Ten times a year, a robotic mower needs a bracket ahead of its cutter housing that carries the castor and the front of a floating shell. Take the castor's swivel axis and the ground as datum. The housing's face is 56 mm behind, with M5 threads at x = ±60, z = 116 and 139. It also has sockets for 10 mm locating cones, 3 mm high, at x = ±73, z = 127, and a 14 mm hole for the leads at x = 29, z = 124, which a foam gasket of 22 mm, 3 mm thick, seals. The castor's shoulder bears at z = 100; its 16 mm stem must drop 8 mm when the mower is lifted, until a head whose underside is 32 mm above the shoulder lands. A switch with holes 9.5 mm apart senses that head with a 45 mm lever, hinged 8.6 mm beside and 7.6 mm above the middle of the holes. Post brackets bolt on with M5 screws at x = ±94, z = 108, 14 and 32 mm behind the axis. A shell peg, 16 mm wide and 26 to 44 mm behind the axis, reaches down to z = 143 and must stop after 6 mm forward or sideways. Two upright 10 mm coils stand at x = ±72. The castor may push up with 137 N at its wheel, which stands 24 mm off the swivel axis and swings to any side, and a side bump loads the peg with about 300 N; the frame gets wet.

The head's height and the drop fix the guide: 32 - 8 = 24 mm long, from z = 100 to 124. Its bore is 16.5 mm, so that the stem falls freely.

The frame is printed in PETG on the face that the castor bears on, with a solid 6 mm floor. In reverse the castor's wheel swings ahead of its axis, and its 137 N act 56 + 24 = 80 mm ahead of the housing, 11.0 N m. With the top edge at z = 148 as pivot, the two lower screws pull 11.0 / 0.032 = 344 N together. Ribs lead from the 5 mm rear wall to a cross wall, which also carries the switch.

The peg's pocket is 28 mm wide, which leaves 6 mm on each side, and its walls are 5 mm thick. A 300 N bump acts 5.5 mm above the pocket's floor. On a wall 31 mm long that is 1,650 / 129 = 13 N/mm², and it pulls across the printed layers, so it wants a test. Cups of 2.9 mm wall hold the coils, and the floor has two drains. Without a drain of its own the peg's pocket would hold 8 mm of water, which can freeze round the peg and lock the shell, so a 4 mm hole leads from its floor straight down through the frame, 35 mm behind the axis.

CAD program (CadQuery, mm):

```python
"""Nose frame. Carries the castor in a socket, the lift switch, the boundary coils and the front posts

The castor's axis stands at x = 0, y = -430, and the ground lies at z = 0.
The nose points to -y, and the robot's left side is +x.
"""

import cadquery as cq

WALL, COVER_WALL, PLAY = 4, 3, 0.3
CLEAR = {2.2: 2.6, 2.9: 3.4, 3: 3.4, 4: 4.5, 4.2: 4.5, 5: 5.5, 6: 6.6, 8: 9}
PILOT = {2.2: 1.9, 2.9: 2.4}
INSERT_LENGTH = {3: 5.7, 4: 6, 5: 7, 6: 12.7}
PEG_D, PEG_H = 10, 3  # cones that locate one print on the next
FOAM_GAP = 2
DRAIN_D = 4
BODY_HALF = 76
GUIDE_Z = 124
GUIDE_D = 14
GUIDE_FRONT_X = 29
GUIDE_SEAL = (22, 6)
FLOAT = 6
POSTS = [(129, -407, 171), (123, -157, 208)]
POST_H = 40
BRACKET_REACH = 35
BRACKET_SCREWS = (18, 19)
CRADLE_FRONT = -374
NOSE_SCREWS, NOSE_PEGS = [(60, 116), (60, 139)], [(73, 127)]  # x and z
CASTOR_Y = -430
CASTOR_H = 100
STEM_D = 16
STEM_PLAY = 0.5
STEM_GUIDE = 24
SOCKET_D = 26
CROSS_WALL, CROSS_WALL_HALF, CROSS_WALL_TOP, LIFT_TIP_X, LIFT_LEFT = (-433, -425), 55.5, 123, -9.5, 0.5  # LIFT_LEFT: what the lever has left at full drop
NOSE_FLOOR, NOSE_WALL, NOSE_TOP, NOSE_TIP, NOSE_SIDE_Y, NOSE_RIB_X = 6, 5, 148, (60, -448), -426, 44
COIL_AT = (72, -425)
COIL_D = 10
LIMIT_HALF, LIMIT_Y, LIMIT_DEPTH, LIMIT_WALL = 8, (-404, -386), 5, 5  # the shell's peg in the nose frame
SWITCH_PITCH = 9.5
LEVER_HINGE = (-8.6, 7.6)
LEVER_L = 45
LEVER_T = 0.3


def both_sides(points):
    return [(side * x, y) for x, y in points for side in (1, -1)]


SOCKET_TOP = CASTOR_H + STEM_GUIDE
NOSE_HALF = POSTS[0][0] - BRACKET_REACH
POST_FOOT_Z = POSTS[0][2] - WALL - POST_H
BRACKET_SEATS = [(POSTS[0][1] + side * BRACKET_SCREWS[0] / 2, POST_FOOT_Z - BRACKET_SCREWS[1]) for side in (1, -1)]  # y and z
LIFT_HINGE_Z = SOCKET_TOP - LIFT_LEFT - LEVER_T / 2
LIFT_SWITCH = (LIFT_TIP_X - LEVER_L - LEVER_HINGE[0], LIFT_HINGE_Z - LEVER_HINGE[1])  # x and z
LIFT_SEATS = [(LIFT_SWITCH[0] + side * SWITCH_PITCH / 2, LIFT_SWITCH[1]) for side in (1, -1)]


def block(x, y, z):
    """A box between three pairs of limits."""
    size = [abs(b - a) for a, b in (x, y, z)]
    return cq.Workplane("XY").box(*size).translate(tuple((a + b) / 2 for a, b in (x, y, z)))


def rods(plane, origin, points, diameter, length):
    """Cylinders that stand on a plane."""
    return cq.Workplane(plane, origin=origin).pushPoints(points).circle(diameter / 2).extrude(length)


floor, wall, socket = CASTOR_H + NOSE_FLOOR, CRADLE_FRONT - NOSE_WALL, (STEM_D + STEM_PLAY) / 2
outline = [(NOSE_HALF, CRADLE_FRONT), (NOSE_HALF, NOSE_SIDE_Y), NOSE_TIP]
frame = (
    cq.Workplane("XY", origin=(0, 0, CASTOR_H))
    .polyline(outline + [(-x, y) for x, y in reversed(outline)])
    .close()
    .extrude(NOSE_FLOOR)
    .edges("|Z")
    .edges("<Y")
    .fillet(6)
)
frame = frame.union(block((-BODY_HALF - 6, BODY_HALF + 6), (wall, CRADLE_FRONT), (floor, NOSE_TOP)))
frame = frame.union(block((-CROSS_WALL_HALF, CROSS_WALL_HALF), CROSS_WALL, (floor, CROSS_WALL_TOP)))
for side in (1, -1):
    frame = frame.union(
        block((side * (NOSE_HALF - 12), side * NOSE_HALF), (NOSE_SIDE_Y, CRADLE_FRONT), (floor, POST_FOOT_Z))
    )
    rib = (
        cq.Workplane("YZ", origin=(side * NOSE_RIB_X, 0, 0))
        .polyline([(wall, floor), (wall, NOSE_TOP), (CROSS_WALL[1], CROSS_WALL_TOP), (CROSS_WALL[1], floor)])
        .close()
        .extrude(WALL / 2, both=True)
    )
    frame = frame.union(rib)

half, front = LIMIT_HALF + FLOAT, LIMIT_Y[0] - FLOAT  # the pocket stops the shell's peg forward and sideways
frame = frame.union(block((-half - LIMIT_WALL, half + LIMIT_WALL), (front - LIMIT_WALL, wall), (floor, NOSE_TOP)))
frame = frame.cut(block((-half, half), (front, wall), (NOSE_TOP - LIMIT_DEPTH - 3, NOSE_TOP)))
frame = frame.union(block((-SOCKET_D / 4, SOCKET_D / 4), (CASTOR_Y, front), (floor, CROSS_WALL_TOP)))

castor = (0, CASTOR_Y, CASTOR_H)
frame = frame.union(rods("XY", castor, [(0, 0)], SOCKET_D, STEM_GUIDE))
frame = frame.cut(rods("XY", castor, [(0, 0)], 2 * socket, STEM_GUIDE))
frame = frame.cut(cq.Workplane(obj=cq.Solid.makeCone(socket + 0.6, socket, 0.6, pnt=cq.Vector(*castor))))
frame = frame.cut(
    block((-SOCKET_D, LIFT_TIP_X + 2), (NOSE_TIP[1], CROSS_WALL[0]), (SOCKET_TOP - 2, SOCKET_TOP))
)  # room for the lever's tip
frame = frame.cut(rods("XZ", (0, CROSS_WALL[0], 0), LIFT_SEATS, PILOT[2.2], CROSS_WALL[0] - CROSS_WALL[1]))

coils = both_sides([COIL_AT])
frame = frame.union(rods("XY", (0, 0, floor), coils, COIL_D + 2 * COVER_WALL, 14))
frame = frame.cut(rods("XY", (0, 0, floor), coils, COIL_D + 0.2, 14))

drains = both_sides([(GUIDE_FRONT_X, CROSS_WALL[1] + 5)])
frame = frame.cut(rods("XY", (0, 0, floor), drains, DRAIN_D, -NOSE_FLOOR))
frame = frame.cut(
    rods("XY", (0, 0, NOSE_TOP), [(0, sum(LIMIT_Y) / 2)], DRAIN_D, CASTOR_H - NOSE_TOP)
)  # drains the peg's pocket, where ice would lock the shell

cradle = (0, CRADLE_FRONT, 0)
frame = frame.cut(rods("XZ", cradle, both_sides(NOSE_SCREWS), CLEAR[5], NOSE_WALL))
for x, z in both_sides(NOSE_PEGS):
    peg = cq.Solid.makeCone(
        PEG_D / 2, PEG_D / 2 - PEG_H, PEG_H, pnt=cq.Vector(x, CRADLE_FRONT, z), dir=cq.Vector(0, 1, 0)
    )
    frame = frame.union(cq.Workplane(obj=peg))
for side in (1, -1):
    frame = frame.cut(rods("YZ", (side * NOSE_HALF, 0, 0), BRACKET_SEATS, 5 + 1, -side * (INSERT_LENGTH[5] + 2)))
frame = frame.cut(rods("XZ", cradle, [(GUIDE_FRONT_X, GUIDE_Z)], GUIDE_D, NOSE_WALL))
frame = frame.cut(rods("XZ", cradle, [(GUIDE_FRONT_X, GUIDE_Z)], GUIDE_SEAL[0] + PLAY, FOAM_GAP))

result = frame
```
